This is the upper half of a swivelling wheel unit that carries a robot's nose, about 4 N, and turns endlessly at about 70 rpm in floor dust and hair.

Datum: floor under the swivel axis. A ball bearing 8 x 16 x 5, fixed in the body, has its inner ring from z = 31.4 to 36.4. A 3 mm kingpin passes down through it to a pinion whose top is at z = 28.8. The 3 mm axle lies along x at z = 14. It has 28 mm wheels, 6 wide, at x = ±13, and gears within x = ±7.25. The lower half closes at z = 14, radius 23.5, and has two 2.6 holes at y = ±16 with seats at z = 13. The well round it has a radius of 24.3 at its roof, z = 31.2, and 24.6 at the axle. The kingpin turns with up to 92 N mm. Make 100,000 a year.

Steel turns in this part, and grit is everywhere, so it is moulded in acetal: the axle runs directly in 3.2 mm bores, half in each part, and needs no bushes.

The neck is 8.06 mm across, a press fit in the bearing, and a shoulder at z = 31.4 takes the nose's 4 N. The kingpin passes through it with 0.2 mm of play.

The outside radius is 23.5 mm. That leaves about 1 mm to the well, narrow enough to keep coarse dirt out. The roof's underside at z = 29 clears the wheels by 1 mm. Two cheeks, 1.5 mm thick, cross the whole carrier just outside the gears. They shut them off from the wheels and keep the crown gear in mesh.

Two bosses take 2.3 x 8 screws from below. They stand 1 mm past the rim's height toward the lower half, and so centre it. Everything opens up or down, so the mould needs no slides.

The part in OpenSCAD (millimetres):

```openscad
// Carrier.

$fn = 180;

DRAFT = 1;
RIB_DRAFT = 0.6;
THIN = 1.6;
PLAY = 0.2;
GRIP = 0.06;  // press fits of acetal on steel
PILOT = 1.8;
BOSS = 5;
SHAFT_D = 3;
WHEEL_R = 14;
WHEEL_X = 13;
AXLE_D = SHAFT_D;
CARRIER_R = 23.5;
CARRIER_ROOF = 29;
CHEEK_X = 7.4;
CHEEK_T = 1.5;
CARRIER_SCREW_Y = 16;
BEARING_BORE = 8;
BEARING_W = 5;
BEARING_Z = 31.4;
NECK_Z = BEARING_Z + BEARING_W;

inner = CARRIER_R - 1.5;
top = CARRIER_ROOF + THIN;
neck = (BEARING_BORE + GRIP) / 2;  // the bearing's inner ring is pressed on it, down to the shoulder
eps = 0.01;

function lean(height, angle = DRAFT) = abs(height) * tan(angle);

// A boss or core pin, d across at z0.
module peg(d, z0, z1, angle = DRAFT) {
    translate([0, 0, z0])
        cylinder(h = z1 - z0, r1 = d / 2, r2 = d / 2 - lean(z1 - z0, angle));
}

// Two walls right across the carrier or its cover, which shut the gears off from the wheels and their grit.
module cheeks(root) {
    foot = CHEEK_T / 2;
    head = foot + lean(root - WHEEL_R, RIB_DRAFT);
    intersection() {
        for (side = [-1, 1])
            translate([side * (CHEEK_X + CHEEK_T / 2), 0, 0])
                rotate([90, 0, 0])
                    linear_extrude(height = 2 * CARRIER_R, center = true)
                        polygon([[-foot, WHEEL_R], [foot, WHEEL_R], [head, root], [-head, root]]);
        peg(2 * CARRIER_R - 2.4, WHEEL_R, root);
    }
}

module carrier() {
    difference() {
        union() {
            difference() {
                peg(2 * CARRIER_R, WHEEL_R, top);
                peg(2 * inner, WHEEL_R - eps, CARRIER_ROOF);
            }
            rotate_extrude()
                polygon([
                    [0, top - eps], [neck + 1, top - eps], [neck + 1, BEARING_Z], [neck, BEARING_Z],
                    [neck, NECK_Z - 0.4], [neck - 0.4, NECK_Z], [0, NECK_Z]
                ]);
            cheeks(CARRIER_ROOF + 0.5);
            for (side = [-1, 1])
                translate([0, side * CARRIER_SCREW_Y, 0])
                    peg(BOSS, WHEEL_R - 1, CARRIER_ROOF + 0.5, -DRAFT);
        }
        for (side = [-1, 1])
            translate([0, side * CARRIER_SCREW_Y, 0]) {
                peg(PILOT, WHEEL_R - 1 - eps, WHEEL_R + 6.4, 0);
                peg(2.4, WHEEL_R + 7.4, top + eps, -DRAFT);
            }
        peg(SHAFT_D + PLAY, CARRIER_ROOF - eps, NECK_Z + eps, -RIB_DRAFT);
        translate([0, 0, NECK_Z - 0.6])
            cylinder(h = 0.6 + eps, r1 = SHAFT_D / 2, r2 = SHAFT_D / 2 + 0.6 + eps);
        translate([0, 0, WHEEL_R])
            rotate([0, 90, 0])
                cylinder(h = 2 * WHEEL_X, d = AXLE_D + PLAY, center = true);
    }
}

carrier();
```
